- Closes the front of a metal control knob and hides the nut that holds it. It must come out for service, and not by itself.
- Datum: the annular seat in the knob, z = 0, forward positive.
- In front of the seat is a 27 mm recess; the knob's front face is at z = 2.5.
- Behind it is a 25 mm pocket with its floor at z = −5.5.
- In the pocket stand a nut, 18.5 mm over its corners, and a screw's end, both up to z = −0.5.
- A notch in the knob, 3 mm wide, lets a screwdriver in 1 mm under the seat's level.
- No load but handling and prying; the knob is turned by hand and wiped with alcohol.
- Clean room, so it may not shed or rust.
- 240 a year.

The plug needs a grip that a screwdriver can beat and a hand on the knob can't. Acetal suits that: it is springy, and it stands alcohol. At 240 a year it is turned from rod, which needs no mould.

The head is 26.8 mm across and 2 mm thick. It drops into the recess with 0.1 mm a side and lies 0.5 mm below the knob's face, where fingers don't catch it.

Behind it a hollow skirt reaches 4.5 mm into the pocket, 1 mm short of the floor. Its 23.4 mm bore passes round the nut with more than 2 mm to spare.

Only the last 2 mm of the skirt is tight, at 25.08 mm in the 25 mm pocket. The rest is 0.3 mm smaller and lets the band flex. I estimate 35 N to pull it out, still to be tested; a skirt tight over its whole length would need more than twice that.

The part in CadQuery (millimetres):

```python
"""Grey plug. Forward is positive, but the knob's seat, the brief's z = 0, lies at z = 109.5 here."""

import cadquery as cq

PLASTIC_PRESS = 0.08
KNOB_TOP, KNOB_PLUG = 112, 2
POCKET, PLUG_D, SUNK = 25, 27, 0.5
SKIRT, WALL, BAND, RELIEF, PLAY = 4.5, 0.8, 2, 0.3, 0.2

seat, tight = KNOB_TOP - SUNK - KNOB_PLUG, POCKET + PLASTIC_PRESS
end = seat - SKIRT

plug = (
    cq.Workplane("XY", origin=(0, 0, end))
    .circle(tight / 2)
    .extrude(BAND)
    .faces(">Z")
    .workplane()
    .circle((tight - RELIEF) / 2)
    .extrude(SKIRT - BAND)
    .faces(">Z")
    .workplane()
    .circle((PLUG_D - PLAY) / 2)
    .extrude(KNOB_PLUG)
    .faces("<Z or >Z")
    .edges()
    .chamfer(0.3)
    .faces("<Z")
    .workplane()
    .hole(POCKET - 2 * WALL, SKIRT)
)

result = plug
```
